An RF unit's cable interlock has a plunger plate, which the plug's coupling nut pushes in. Four pins guide each plate.

Datum: the inner face of the 2 mm guard sheet that the pin hangs from.

- The sheet has a 3.4 mm hole for each pin, open to a tool from outside.
- The plate is 6 mm thick with a 5.5 mm hole. At rest it lies on the datum face. It must slide freely and stop after 4.5 mm.
- A coil spring, 9 mm outside and 7.6 mm inside, returns the plate. The pin guides it and seats its far end 15.5 mm from the datum.
- The spring has about 1.25 N/mm and is compressed 6.5 mm at full travel, so it pushes with 8 N.
- A fixed panel lies 18 mm from the datum.
- Plate and spring go on before the pin is fixed.
- Clean-room air, 15 to 40 °C; nothing may flake.
- 2,400 a year.

One pin has to guide the plate, stop it and hold its spring, so it is a stepped round part, turned in one piece. Stainless 303 cuts freely and needs no plating that sliding could wear off.

- **Guide:** 5 mm diameter gives 0.25 mm a side in the plate's hole.
- **Stop:** a 7 mm shoulder starts 10.5 mm from the datum, which is the 6 mm plate plus 4.5 mm of travel. It cannot enter the 5.5 mm hole.
- **Spring:** the shoulder is 5 mm long and fits inside the coil with 0.3 mm a side. The 10 mm head behind it seats the whole 9 mm coil.
- **Length:** the head is 2 mm thick, so the pin ends at 17.5 mm, 0.5 mm short of the panel.
- **Fixing:** an M3 thread, 9 mm deep, takes a screw through the guard. The 5 mm end is wider than the guard's hole and pulls up against the sheet. A slot 1.5 mm wide and 1 mm deep in the head holds the pin still meanwhile.

The part in CadQuery (millimetres):

```python
"""Guide pin."""

import cadquery as cq

M3_DEPTH = 9
PLUNGER_PLATE, STROKE = 6, 4.5  # the plate's thickness and its travel
PIN_D = 5
PIN_SHOULDER = 7
PIN_HEAD = 10
PIN_HEAD_HEIGHT = 2
PIN_SLOT = (1.5, 1)
SPRING_FITTED = 9.5

seat = -PLUNGER_PLATE - SPRING_FITTED


def disc(diameter, bottom, top):
    return cq.Workplane("XY", origin=(0, 0, bottom)).circle(diameter / 2).extrude(top - bottom)


slot = cq.Workplane("XY", origin=(0, 0, seat - PIN_HEAD_HEIGHT)).box(
    PIN_HEAD, *PIN_SLOT, centered=(True, True, False)
)

result = (
    disc(PIN_D, seat, 0)
    .union(disc(PIN_SHOULDER, seat, -PLUNGER_PLATE - STROKE))
    .union(disc(PIN_HEAD, seat - PIN_HEAD_HEIGHT, seat))
    .cut(disc(3, -M3_DEPTH, 0))
    .cut(slot)
)
```
